Upper cutting blade for hand snips that shear 1.2 mm mild steel. It turns on a bolt and is worked by a pin in its tail. Positions are for the shut tool, from the bolt's axis: x toward the handles, y up, z = 0 at the cutting plane, with the blade's jaw on +z.

- Bolt: 8.97 mm ground shank. Its 18 mm flange bears 7.0 mm above the cutting plane.
- Tail pin: 6.5 mm, at (59, -15), in a channel 11 mm wide inside and centred on z = 0.
- The handles' hinge at (30, 0) needs 10 mm of radius clear.
- The lower blade's edge runs from (-50, 15.2) to (-12, 4), its body below. The edges must pass at the tips and press together where they cross.
- A stop on the lower blade ends at y = 0, x = 56. A spring hook needs a hold beside it.
- Jammed: 5.6 kN at 24 mm from the bolt, 2.4 kN at the pin.
- Wet sites; 20,000 a year.

The jaw lies on one side of the cutting plane and the tail must sit central in its channel, so the blade is a forging, in 42CrMo4 hardened to 56 HRC. The boss is 6.5 mm thick, with a 0.5 mm raised seat for the flange. The tail steps to a 10 mm end, which leaves 0.5 mm each side in the channel.

The bore is 9.00 mm, 0.03 mm over the shank. The edge has a 70 degree wedge, strong enough for steel sheet, and starts at (-50, 13.8), so the tips pass by 1.4 mm. Behind a 3.5 mm land the inner face is hollowed by 0.4 mm, to save grinding. From x = -18 the land rises 0.04 mm by the tip, which makes the jaws spring and the edges rub.

A lug 5.5 mm wide is milled off at y = 0 as the closing stop, and the spring hooks behind it. The blade is nickel-plated before grinding, so the ground faces stay bare and need oil.

The part in build123d (millimetres):

```python
"""Near blade."""

from math import radians, tan
from build123d import *

PIN_X, PIN_Y = 59, 15  # tail rivets
BLADE_T = 6.5
TIP_X, TIP_T, TIP_R, TAPER_X = -50, 3.5, 1.4, -12
LOBE_T, LOBE_R = 10, 7  # the tail's end inside the handle
LUG_T, LUG_W, LUG_X, LUG_R, ROOT_R = 4, 5.5, 56, 1.5, 0.5  # the lugs' milled ends meet when the jaws are shut
PARTING, DRAFT, BLADE_R, STEP_R = 1, 5, 0.8, 1.5
FACE_STOCK, GRIND_STOCK, FOOT_R, GRIND_END = 1, 0.2, 1, 1.5  # inner face: forged, milled, then ground to just short of the pad
LAND, RIDE_R, RELIEF = 3.5, 11, 0.4  # the inner face is hollow between the edge's land and the boss
SET, SET_X = 0.04, -18  # from there to its tip each land rises toward the other, so the jaws spring and the edges rub where they cross
NEAR_SEAT = (17, 0.5)
PAD_AT, PAD_ANGLE, PAD_SLOPE = (10.5, -18.5), 60, 70  # step up to the pad on the inner side
STEP_AT, STEP_ANGLE, STEP_SLOPE = (24, -10.5), -42, 55  # step down to the lobe
BEVEL, BEVEL_TILT = 70, 10  # the edges' wedge angle, and the part of it that the grinding fixture gives
EDGE_L, HEEL_R, RUN_OUT = 40, 4, -65
NEAR_EDGE = ((TIP_X, 13.8), -24.5, 1.6)  # where it starts, its slope, how far it bows
NEAR_JAW = [(-12, -4.2, 6), (-35, 4.1, 90), (TIP_X, 13.3, TIP_R), (TIP_X, 16, TIP_R), (8, 13.6, 11)]
TAIL = [(20.5, -10.5, 4), (36, -10.5, 30), (PIN_X + LOBE_R, -7.2, LOBE_R), (PIN_X + LOBE_R, -21, 5), (44, -26.9, 10), (17, -26.5, 66)]
PIN_HOLE = 6.7
BOLT_D = 8
BOLT_PITCH = 1
POINT = 0.6
TAKE_UP = 0.4  # spare thread, to set the rub of the edges and take up wear
BORE = 9
PILOT, PILOT_BORE = 2.5, 8.98  # the shank runs on into a close seat in the far blade, which takes the cutting load off the thread
CHAMFER = 0.4
NEAR_T = BLADE_T + NEAR_SEAT[1]
RUN_ON = POINT + BOLT_PITCH  # from the shank's end to the full thread
COUNTERBORE = PILOT + RUN_ON + TAKE_UP
UP = (Align.CENTER, Align.CENTER, Align.MIN)
PAST = 90  # a cut that runs right through


def line(corners, close=False):
    """Straight lines joined by tangent arcs."""
    with BuildLine(mode=Mode.PRIVATE) as path:
        FilletPolyline([c[:2] for c in corners], radius=[c[2] for c in (corners if close else corners[1:-1])], close=close)
    return path.wire()


def outline(corners):
    face = Face(line(corners, close=True))
    return face if face.normal_at().Z > 0 else -face


def drafted(face, z0, z1, angle):
    """The outline as it is at z0, leaning in by the angle on its way to z1."""
    with BuildPart(mode=Mode.PRIVATE) as prism:
        extrude(Pos(0, 0, z0) * face, z1 - z0, dir=(0, 0, 1))
        draft(prism.faces().filter_by(Plane.XY, reverse=True), Plane((0, 0, z0), z_dir=(0, 0, z1 - z0)), angle)
    return prism.part


def across(at, angle):
    """The upright plane square to a step that runs through that point at that angle."""
    return Plane((*at, 0), x_dir=Vector(0, -1).rotate(Axis.Z, angle), z_dir=Vector(-1, 0).rotate(Axis.Z, angle))


def edge_path(edge):
    """The cutting edge about its chord: a bow from the tip to the heel, where the bevel runs out."""
    bow, out = edge[2], Vector(EDGE_L / 2, 0).rotate(Axis.Z, RUN_OUT - edge[1])
    return [(-0.1 * EDGE_L, 0.4 * bow, 0), (EDGE_L / 2, -2 * bow, round(0.09 * EDGE_L**2 / bow)), (EDGE_L, 0, HEEL_R), (EDGE_L + out.X, out.Y, 0)]


def edge_place(edge):
    return Pos(*edge[0]) * Rot(0, 0, edge[1])


def bevel_place(edge):
    """The edge in its grinding fixture, with the wheel's foot clear under the land."""
    return Pos(0, 0, -GRIND_STOCK) * edge_place(edge) * Rot(BEVEL_TILT, 0, 0)


def forged_blade(jaw, edge, seat):
    """A blade as it leaves the die, with stock on its inner face, its seat, its edge and its lug."""
    clear = BLADE_T + 3
    lug = [(LUG_X + s * LUG_W / 2, y, LUG_R) for s, y in ((-1, -PIN_Y), (1, -PIN_Y), (1, FACE_STOCK), (-1, FACE_STOCK))]
    pad_run = (BLADE_T - FACE_STOCK) / tan(radians(PAD_SLOPE))
    step_run = (BLADE_T - LOBE_T / 2) / tan(radians(STEP_SLOPE))
    land = [(x, y + LAND, r) for x, y, r in edge_path(edge)[:2]] + [(EDGE_L + RIDE_R, LAND + edge[2], 0)]
    with BuildPart() as forging:
        for s in (1, -1):
            add(drafted(outline(jaw + TAIL), PARTING, s * BLADE_T, DRAFT))
        with BuildSketch(Plane.XZ):  # the jaw thins toward its tip
            with BuildLine():
                slope = TangentArc((TAPER_X, BLADE_T), (TIP_X - 1, TIP_T), tangent=(-1, 0))
                Polyline(slope @ 1, (TIP_X - 1, clear), (TAPER_X, clear), slope @ 0)
            make_face()
        extrude(amount=PAST, both=True, mode=Mode.SUBTRACT)
        with BuildSketch(across(PAD_AT, PAD_ANGLE)):  # inner face, up to the pad
            add(outline([(-PAST, -FACE_STOCK, 0), (0, -FACE_STOCK, STEP_R), (pad_run, -BLADE_T, STEP_R), (5, -BLADE_T, 0), (5, -clear, 0), (-PAST, -clear, 0)]))
        extrude(amount=PAST, both=True, mode=Mode.SUBTRACT)
        with BuildSketch(across(STEP_AT, STEP_ANGLE).offset(STEP_R)):  # both sides step down to the lobe
            step = [(1, BLADE_T, 0), (0, BLADE_T, STEP_R), (-step_run, LOBE_T / 2, STEP_R), (-PAST, LOBE_T / 2, 0), (-PAST, clear, 0), (1, clear, 0)]
            add(outline(step))
            mirror(about=Plane.XZ)
        extrude(amount=-PAST, mode=Mode.SUBTRACT)
        fillet([forging.edges().filter_by_position(Axis.Z, z - 0.01, z + 0.01).sort_by(Axis.X)[-1] for z in (LOBE_T / 2, -LOBE_T / 2)], BLADE_R)
        for s in (1, -1):
            add(drafted(outline(lug), PARTING, s * LUG_T / 2, DRAFT))
        root = Vector(LUG_X, LOBE_R - PIN_Y)
        fillet(forging.edges().filter_by(lambda e: all((Vector(v) - root).length < LUG_T for v in e.vertices())), ROOT_R)
        with BuildSketch(Plane.XZ):  # the seat
            rim, top = seat[0] / 2, BLADE_T + seat[1] + FACE_STOCK
            foot = rim + (top - BLADE_T) * tan(radians(DRAFT))
            add(outline([(0, PARTING, 0), (0, top, 0), (rim, top, BLADE_R), (foot, BLADE_T, BLADE_R), (foot + BLADE_R, BLADE_T - 0.1, 0), (foot, PARTING, 0)]))
        revolve(axis=Axis.Z)
        with BuildSketch(mode=Mode.PRIVATE) as hollow:
            add(edge_place(edge) * outline(land + [(land[-1][0], PAST, 0), (land[0][0], PAST, 0)]))
            Circle(RIDE_R, mode=Mode.SUBTRACT)
        add(drafted(hollow.face(), RELIEF, -FACE_STOCK, -3 * DRAFT), mode=Mode.SUBTRACT)
    return forging.part


jaw = NEAR_JAW
edge = NEAR_EDGE
seat = NEAR_SEAT
tapped = False

path = edge_path(edge)
wheel = outline(path + [(path[0][0], path[-1][1], 0)])
with BuildPart() as ground:
    add(forged_blade(jaw, edge, seat))
    with BuildPart(mode=Mode.SUBTRACT):  # inner face
        with BuildSketch(across(PAD_AT, PAD_ANGLE)):
            add(outline([(-PAST, 0, 0), (-GRIND_END, 0, 0), (-GRIND_END, -GRIND_STOCK, 0), (0, -GRIND_STOCK, FOOT_R), (0, -BLADE_T, 0), (-PAST, -BLADE_T, 0)]))
        extrude(amount=PAST, both=True)
        with BuildSketch(Plane.XZ):  # the set stays standing
            Polygon((SET_X, 0), (2 * TIP_X - SET_X, 0), (2 * TIP_X - SET_X, -2 * SET), align=None)
        extrude(amount=PAST, both=True, mode=Mode.SUBTRACT)
    with Locations((0, 0, BLADE_T + seat[1])):
        Cylinder(seat[0], FACE_STOCK, align=UP, mode=Mode.SUBTRACT)
    add(bevel_place(edge) * drafted(wheel, 0, BLADE_T + 1, BEVEL - BEVEL_TILT - 90), mode=Mode.SUBTRACT)
    with Locations((LUG_X, 0)):  # the lug's end
        Box(2 * LUG_W, 2 * FACE_STOCK, 2 * LUG_T, align=(Align.CENTER, Align.MIN, Align.CENTER), mode=Mode.SUBTRACT)
    if tapped:
        with Locations(Plane.XY.reverse()):
            CounterBoreHole(BOLT_D / 2, PILOT_BORE / 2, COUNTERBORE)
    else:
        with Locations((0, 0, NEAR_T)):
            CounterSinkHole(BORE / 2, BORE / 2 + CHAMFER, counter_sink_angle=90)
    with Locations((PIN_X, -PIN_Y)):
        Hole(PIN_HOLE / 2)

result = ground.part
```
